- Carries a rack of 96 tubes out of a benchtop recapper and holds it under the driver bits. 60 a year.
- Datum: x from the middle, y from the front when shut, z from the saddle's top face. All in mm.
- Rack: 85.48 across, 127.76 along y, ±0.25 within 12.7 of its corners, ±0.5 between. Centre y 193, underside z 17.5. It drops in by its weight.
- Saddle: 54 × 140, centred on y 400. Four M4 screws at x ±21.5, y 375 and 425 reach 9.5 up. Two 4 mm pins at x −18, y 351 and 449 stand 6 proud.
- Fixed decks: sides at x ±61, tops z 25.5, front edges bevelled 5.
- Slides 270 forward, and must then still cover the machine back to y 260. Shut, its room ends at y 570.
- Bits press on the rack with up to 384 N.
- Drips and alcohol wipes.

Travel and cover set the length: 270 + 260 = 530, so 550 is taken. A width of 120 leaves 1 mm to each deck.

The nest is 85.8 × 128.1 and 8 deep, so the corners of the largest rack, 85.73 × 128.01, still drop in. Only lands near the corners guide it. Between them, where the rack is less exact, the walls stand back 0.4. This stand-back starts 9 from the nest's corner: its 3.5 corner radius carries each land on to 10.9, and the full 0.4 is reached at 12.5, before the rack's wider limits begin at 12.7. If it started only at 12.7, the lands would run on to 14.6, where a rack may already measure 85.98 × 128.26 and jam by up to 0.18. Round reliefs clear the rack's corners, and a 1 mm chamfer leads it in.

It is milled from aluminium 6061-T6 flat bar in two set-ups and powder coated, with nest and holes masked. Pockets from below leave a 5 mm skin and 7 mm ribs, but 14 behind the nest and 12 at the front: about 2.4 kg instead of 4.3. Over the saddle it stays solid for threads and pin holes. At that pad's edge the load gives 384 × 137 = 52.6 N m, or 23 MPa. The front edge carries the decks' bevel across.

The model, in CadQuery:

```python
"""Drawer. Here z counts from the bench; the saddle's top face, the brief's z 0, lies at 72.5."""

import cadquery as cq

GAP_R = 2
DECK_Z = 98
BEVEL = 5
DOWEL_D = 4
DOWEL_SLIP = 4.02
FIELD_Y = 193  # middle of the spindle field and of the rack
DRAWER_W = 120
DRAWER_L = 550
DRAWER_Z = 72.5
DRAWER_SKIN = 5
NEST, NEST_DEPTH, NEST_LEAD = (85.8, 128.1), 8, 1  # centres the rack's footprint, which drops in by its weight
NEST_LAND, NEST_EASE = 9, 0.4  # the standard holds a rack to 0.25 only within 12.7 of its corners; the walls start to stand back sooner, so that their rounded ends are over by then
NEST_RELIEF, RELIEF_IN = 7, 2.2  # room for corners of any radius
SADDLE_Y = 400
SADDLE_L = 140
SADDLE_BLOCKS = 98
SADDLE_SCREWS = (43, 50)
PITCH = {2.5: 0.45, 3: 0.5, 4: 0.7, 5: 0.8, 6: 1, 8: 1.25}
SIDES = (-1, 1)


def block(xs, ys, zs, r):
    """A block between limits, its upright edges rounded by r."""
    (x0, x1), (y0, y1), (z0, z1) = xs, ys, zs
    return (
        cq.Workplane(origin=(x0, y0, z0))
        .box(x1 - x0, y1 - y0, z1 - z0, centered=False)
        .edges("|Z")
        .fillet(r)
    )


def tapped(work, m, depth):
    """Blind threads; the tap drill goes three pitches deeper."""
    return work.cboreHole(round(m - PITCH[m], 1), m, depth, depth + 3 * PITCH[m])


DRAWER_RAIL = dict(length=420, w=15, h=10, pitch=40, sink=4.5, top=16, gap=4, wide=32, long=42.1, steel=26.7, along=20, across=25, deep=4)
PIN_LENGTH = 12  # of the two pins between saddle and drawer; half of it stands proud of the saddle
SADDLE_PINS = [(-(DRAWER_RAIL["wide"] + DOWEL_D) / 2, s * SADDLE_BLOCKS / 2) for s in SIDES]  # here the two pins enter the drawer; two more in line with them, under the saddle, lie against the carriages that it rides on

nest_z, rib = DECK_Z - NEST_DEPTH, 7

part = block((-DRAWER_W / 2, DRAWER_W / 2), (0, DRAWER_L), (DRAWER_Z, DECK_Z), GAP_R)
bevel = (
    cq.Workplane("YZ")
    .polyline([(-1, DECK_Z - BEVEL - 1), (BEVEL + 1, DECK_Z + 1), (-1, DECK_Z + 1)])
    .close()
    .extrude(DRAWER_W, both=True)
)
part = part.cut(bevel)

floor = cq.Workplane(origin=(0, FIELD_Y, nest_z))
pocket = floor.rect(*NEST).extrude(NEST_DEPTH)
for w, h in (
    (NEST[0] + 2 * NEST_EASE, NEST[1] - 2 * NEST_LAND),
    (NEST[0] - 2 * NEST_LAND, NEST[1] + 2 * NEST_EASE),
):
    pocket = pocket.union(floor.rect(w, h).extrude(NEST_DEPTH).edges("|Z").fillet(NEST_RELIEF / 2))
pocket = pocket.union(
    floor.rarray(NEST[0] - 2 * RELIEF_IN, NEST[1] - 2 * RELIEF_IN, 2, 2)
    .circle(NEST_RELIEF / 2)
    .extrude(NEST_DEPTH)
)
part = part.cut(pocket)
rim = part.faces(">Z").val().innerWires()[0].Edges()
part = part.newObject(rim).chamfer(NEST_LEAD)  # leads the rack in

nest, pad = (FIELD_Y - NEST[1] / 2 - rib, FIELD_Y + NEST[1] / 2 + rib), (SADDLE_Y - SADDLE_L / 2, SADDLE_Y + SADDLE_L / 2)
for ys, roof in (
    ((12, nest[0]), DECK_Z - DRAWER_SKIN),
    ((nest[0] + rib, nest[1] - rib), nest_z - DRAWER_SKIN),
    ((nest[1] + rib, pad[0]), DECK_Z - DRAWER_SKIN),
    ((pad[1], DRAWER_L - rib), DECK_Z - DRAWER_SKIN),
):
    part = part.cut(block((rib - DRAWER_W / 2, DRAWER_W / 2 - rib), ys, (DRAWER_Z, roof), 10))  # hollow below

underside = cq.Workplane(cq.Plane((0, SADDLE_Y, DRAWER_Z), (1, 0, 0), (0, 0, -1)))
part = tapped(part.copyWorkplane(underside).rarray(*SADDLE_SCREWS, 2, 2), 4, 11)
part = (
    part.copyWorkplane(underside)
    .pushPoints(SADDLE_PINS)
    .cskHole(DOWEL_SLIP, DOWEL_SLIP + 2 * 0.3, 90, PIN_LENGTH / 2 + 2)
)

result = part
```
